The front wall of a crop cage is a mesh-filled frame, 528 mm high, standing on the vehicle's deck. This part is its horizontal member, the same at top and bottom.

From the cage's centreline, the two hinged side walls shut with their inner faces at 425 mm. Rubber pads, 2.5 mm thick when squeezed, sit between them and the ends of the front wall. The uprights, one at each end and one in the middle, are 30 mm square tube, and welded mesh fills the bays.

When the vehicle brakes downhill, 200 kg of cabbages lean on the wall with 1.1 kN, and half of that may reach one horizontal member through the middle upright. The cage is hosed daily, and water must not collect in open tube ends. 60 a year.

Two pads of 2.5 mm in an 850 mm opening fix the length at 845 mm. I use the uprights' own section, 30 × 30 × 1.5 mm tube in 304, so that the frame is flush on both faces and the mesh can be welded to it all round.

Both ends are mitred at 45°. At each corner the two tubes close each other, so no cap is needed and no open end collects wash water.

For strength I put the whole 550 N at mid-span: 550 × 0.815 / 4 = 112 N·m, or 75 MPa on a section modulus of 1,485 mm³. That is well below the yield of 304, so a thicker wall would only add weight high on the vehicle. The tube is bought polished, sawn, TIG-welded, and passivated with the cage.

The part in CadQuery (millimetres):

```python
"""Front rail."""

import cadquery as cq

CAGE_W = 910
TUBE = 30
TUBE_WALL = 1.5
TUBE_R = 2.5
DOOR_PAD_SET = 2.5
FRONT_W = CAGE_W - 2 * (TUBE + DOOR_PAD_SET)


def square_bar(length, size, radius):
    return cq.Workplane("XY").box(length, size, size).edges("|X").fillet(radius)


def cage_tube(length):
    """A sawn tube along X about its middle. A mitred end is short on the +Y side."""
    tube = square_bar(length, TUBE, TUBE_R).cut(
        square_bar(length, TUBE - 2 * TUBE_WALL, TUBE_R - TUBE_WALL)
    )
    middle = (length - TUBE) / 2
    mitres = (
        cq.Workplane("XY")
        .polyline([
            (-middle - TUBE, -TUBE),
            (middle + TUBE, -TUBE),
            (middle - TUBE, TUBE),
            (-middle + TUBE, TUBE),
        ])
        .close()
        .extrude(TUBE, both=True)
    )
    return tube.intersect(mitres)


result = cage_tube(FRONT_W)
```
